The stabilised camera of a drone hangs under a floating plate, which is yours to design. Datum: the yaw axis, x across, y toward the tail.

The yaw motor, 22 mm across, bolts on from below. It has a spigot of 7.96 mm on the axis, a 1.4 mm pin at (0, 8), and M1.6 threads at (0, -6.5) and (±5.63, 3.25). The same three screws hold a circuit board above, on 2 mm sleeves. Four silicone dampers at (±17, ±11.5) carry everything; each has a neck of 6 mm and a groove for a 1 mm edge. The plate must pass a hatch that reaches x ±22.8 and y -17.3 to 21.8.

The camera and its motors weigh about 0.13 kg, and a hard landing of some 20 g makes that 25 N. 20,000 a year.

Everything here is a hole in a flat plane, and the dampers' grooves want 1 mm, so this is a stamping. Sheet of aluminium 5052-H32 is light and stays flat. Piercing and blanking in one compound die keeps the motor's centre true to the dampers.

In a hard landing two dampers on each side hold 12.5 N, 11.4 mm out from the nearest motor screws. That is 142 N mm on a section about 31 mm wide and 1 mm thick, or 27 MPa. The alloy yields at well over 150, so I add no ribs or folded edges.

The outline is 44 x 33 mm with 4.5 mm corners. It leaves 2 mm of metal outside each damper hole and 0.8 mm to the hatch at each side. An 8 mm hole centres the motor, a 1.5 mm one takes its pin, and the screws pass through 1.8 mm holes. With the pin in place the motor fits in one position only, so its end stops face the right way.

CAD program (FreeCAD, mm):

```python
"""Gimbal plate."""

import math
import FreeCAD as App
import Part
from FreeCAD import Vector

M16_CLEAR = 1.8
GIMBAL_HOLES_R = 6.5
MOTOR_PILOT = 8
MOTOR_PIN = 1.5
STATOR_PIN_R, STATOR_PIN_AT = 8, {"yaw": 90, "roll": 65, "pitch": 115}  # no stator fits another's seat
PLATE = (44, 33)
PLATE_T = 1
DAMPERS, DAMPER_NECK = [(x, y) for x in (17, -17) for y in (11.5, -11.5)], 6


def polar(r, degrees):
    return r * math.cos(math.radians(degrees)), r * math.sin(math.radians(degrees))


GIMBAL_SCREWS = [polar(GIMBAL_HOLES_R, 120 * k - 90) for k in range(3)]


def stator_pin_hole(axis):
    """In the stator's seat, which faces it."""
    return polar(STATOR_PIN_R, 180 - STATOR_PIN_AT[axis])


def seat_holes(pin):
    """Place and size of the holes in the seat of a motor's face."""
    return [(0, 0, MOTOR_PILOT), (*pin, MOTOR_PIN), *((*at, M16_CLEAR) for at in GIMBAL_SCREWS)]


PLATE_HOLES = [*seat_holes(stator_pin_hole("yaw")), *((*at, DAMPER_NECK) for at in DAMPERS)]

plate = Part.makeBox(*PLATE, PLATE_T, Vector(-PLATE[0] / 2, -PLATE[1] / 2, 0))
plate = plate.makeFillet(4.5, [e for e in plate.Edges if e.BoundBox.ZLength > PLATE_T / 2])
for x, y, d in PLATE_HOLES:
    plate = plate.cut(Part.makeCylinder(d / 2, PLATE_T + 2, Vector(x, y, -1)))

result = plate
Part.show(result)
```
